Background: the front frame member of a raft's drive unit, across the face of a plastic tub. Datum: on that face, midway across and level with the hanger tubes' axes, 21 mm below the tub's rim; y across, z up, in mm.

It must join:
- the tub: M4 inserts at y ±116 and ±196, z −6, −26, −62, with moulding scatter;
- two 10 mm hanger tubes at y ±238, z 0, each bringing 29 N;
- two side rails: M4 at y ±230, z −11 and −41, and y ±245, z −26;
- two bearing holders behind it, for rotor axes at y ±155, z −160: M4 at z −109 and −135, each in the middle of a 10.95 mm spigot 1.5 long, located to 0.05 mm;
- the rotors' 10 mm shafts, which end 0.5 mm behind the face and need room to slide forward as the rotors warm;
- a cover ahead of each leg, on M4 hex standoffs, 7 mm across flats and 12 long, that also clamp the holders and stand out only 5.5 mm;
- a lid above, drawn down by upright M4 screws at y 0 and ±218, 5 mm ahead of the face, until its stops stand on the plate at z 11;
- an antenna arm 70 mm wide, on M4 at y ±20, with 50 N down 191 mm ahead of its screws.

A lamp and antenna sockets in the tub, within y ±35 and z −25 to −40, stay reachable. It works in muddy water. 500 a year.

The arm's load and the located bearings ask for a thick, flat plate: 10 mm of 6061-T6, laser cut, then routed and anodised. No tool has to be paid for.

The arm passes through the middle window and hangs under a bar 13 mm high. Its 9.6 N m twists the bar with 4.8 N m to each side, about 17 MPa in shear beside its holes.

Two legs 28 mm wide reach down to the bearings. On each, the lower pilot is round, 11 mm, and locates the holder; the upper is a slot and only sets its angle, so the two never fight. The holes for the tub are 5 mm, to take up its scatter.

Pockets 7.5 mm deep lighten the inner face between the screws. Two of them lie on the line of the outer lid screws, so each of those holes is drilled through only about 13 mm of metal instead of 91.

CAD program (CadQuery, mm):

```python
"""Front plate. Here x runs across (the brief's y), y up (the brief's z), and z ahead from the tub's face."""

import cadquery as cq

TUBE_Y = 238
TUBE_HOLE = 10.2
SCREW_Y, SCREW_Z = 155, -160
PLATE_T = 10
PLATE_W = 505
PLATE_TOP = 11
PLATE_BOTTOM = -80
PLATE_R = 10
PLATE_CHAMFER = 1
FRONT_LEG_W = 28
LEG_BOTTOM = -182
LEG_ROOT_R = 5
WINDOWS, WINDOW_TOP, WINDOW_H, WINDOW_R = [(-75, 50), (0, 84), (75, 50)], -2, 55, 7  # middle, width
POCKET_DEPTH, POCKET_R = 7.5, 6  # lightening pockets on the inner faces
SIDE_POCKETS = [(s * 213, -34, 18, 78) for s in (-1, 1)] + [(0, -68, 208, 13)]  # x, y, width, height
FRONT_POCKETS = SIDE_POCKETS + [(s * 156, -34, 64, 78) for s in (-1, 1)]
LEG_SCREWS_Z = (-109, -135)
END_SCREWS_Z = (-6, -26, -62)
CBORE_D, CBORE_DEPTH, TUB_SCREW_HOLE = 9, 2.5, 5  # wide holes take up the scatter of the moulded tub
SHAFT_HOLE = 17
SHAFT_RECESS = 3
M3_CLEAR = 3.4
M4_CLEAR = 4.5
STANDOFF_SINK = 6.5
TUB_Y = 220
END_PILLARS_Y = (-196, -116, 116, 196)
RAIL_Z = -26
TAB_HOLES, TAB_SPARE_HOLES = [(10, 15), (10, -15), (25, 0)], [(10, 7.5), (10, -7.5)]  # from the tub's side, and from the rail's middle
DRAW_Y = 218
ARM_SCREW_Y = 20
PILOT_D = 11
SPIGOT_L = 1.5
PILOT_RELIEF, LEAD_IN = 1, 0.3  # the lower pilot locates a holder; the upper is a slot, and only clocks it

END_SCREWS = [(y, z) for y in END_PILLARS_Y for z in END_SCREWS_Z]
TAB_SCREWS, TAB_SPARES = ([(s * (TUB_Y + y), RAIL_Z + z) for s in (-1, 1) for y, z in holes] for holes in (TAB_HOLES, TAB_SPARE_HOLES))
LEG_SCREWS = [(s * SCREW_Y, z) for s in (-1, 1) for z in LEG_SCREWS_Z]
SCREW_AXES, TUBE_AXES = ([(s * y, z) for s in (-1, 1)] for y, z in ((SCREW_Y, SCREW_Z), (TUBE_Y, 0)))
SLOT_PILOTS, ROUND_PILOTS = LEG_SCREWS[0::2], LEG_SCREWS[1::2]
DRAW_HOLES = [(s * DRAW_Y, 0) for s in (-1, 0, 1)]  # upright; under the middle one, the same hole passes the key


def rounded_block(x, y, width, height, radius, depth):
    """A block on z = 0 with rounded upright edges."""
    return cq.Workplane("XY", origin=(x, y, 0)).rect(width, height).extrude(depth).edges("|Z").fillet(radius)


# Outline of the plate with its two legs
plate = rounded_block(0, (PLATE_TOP + PLATE_BOTTOM) / 2, PLATE_W, PLATE_TOP - PLATE_BOTTOM, PLATE_R, PLATE_T)
legs = (
    cq.Workplane("XY")
    .pushPoints([(s * SCREW_Y, LEG_BOTTOM / 2) for s in (-1, 1)])
    .slot2D(-LEG_BOTTOM, FRONT_LEG_W, 90)
    .extrude(PLATE_T)
)
root_x = SCREW_Y + FRONT_LEG_W / 2 + 1
plate = (
    plate.union(legs)
    .edges("|Z")
    .edges(cq.selectors.BoxSelector((-root_x, PLATE_BOTTOM - 1, 0), (root_x, PLATE_BOTTOM + 1, PLATE_T)))
    .fillet(LEG_ROOT_R)
    .faces(">Z")
    .edges()
    .chamfer(PLATE_CHAMFER)
)

# Windows and pockets
for x, width in WINDOWS:
    plate = plate.cut(rounded_block(x, WINDOW_TOP - WINDOW_H / 2, width, WINDOW_H, WINDOW_R, PLATE_T))
for x, y, width, height in FRONT_POCKETS:
    plate = plate.cut(rounded_block(x, y, width, height, POCKET_R, POCKET_DEPTH))

# Holes from the front
plate = (
    plate.faces(">Z")
    .workplane(origin=(0, 0, 0))
    .pushPoints(END_SCREWS)
    .cboreHole(TUB_SCREW_HOLE, CBORE_D, CBORE_DEPTH)
    .pushPoints(LEG_SCREWS)
    .cboreHole(M4_CLEAR, CBORE_D, STANDOFF_SINK)
    .pushPoints(TAB_SCREWS)
    .hole(M4_CLEAR)
    .pushPoints(TAB_SPARES)
    .hole(M3_CLEAR)
    .pushPoints(TUBE_AXES)
    .cskHole(TUBE_HOLE, TUBE_HOLE + 1, 90)
)

# Pilots for the bearing holders
round_pilots = cq.Workplane("XY").pushPoints(ROUND_PILOTS).circle(PILOT_D / 2).extrude(SPIGOT_L)
slot_pilots = cq.Workplane("XY").pushPoints(SLOT_PILOTS).slot2D(PILOT_RELIEF + PILOT_D, PILOT_D, 90).extrude(SPIGOT_L)
plate = (
    plate.cut(round_pilots)
    .cut(slot_pilots)
    .faces("<Z")
    .edges()
    .filter(
        lambda e: abs(abs(e.Center().x) - SCREW_Y) < PILOT_D / 2 + 0.5
        and min(LEG_SCREWS_Z) - PILOT_D < e.Center().y < max(LEG_SCREWS_Z) + PILOT_D
    )
    .chamfer(LEAD_IN)
)

# Shaft recesses
plate = plate.cut(cq.Workplane("XY").pushPoints(SCREW_AXES).circle(SHAFT_HOLE / 2).extrude(SHAFT_RECESS))

# Upright holes from the top edge: the draw holes, and the arm's holes into the middle window
top_edge = cq.Workplane("XZ", origin=(0, PLATE_TOP, PLATE_T / 2))
draw_holes = top_edge.pushPoints(DRAW_HOLES).circle(M4_CLEAR / 2).extrude(PLATE_TOP - PLATE_BOTTOM + 1)
arm_holes = (
    top_edge.pushPoints([(s * ARM_SCREW_Y, 0) for s in (-1, 1)])
    .circle(M4_CLEAR / 2)
    .extrude(PLATE_TOP - WINDOW_TOP + 1)
)

result = plate.cut(draw_holes).cut(arm_holes)
```
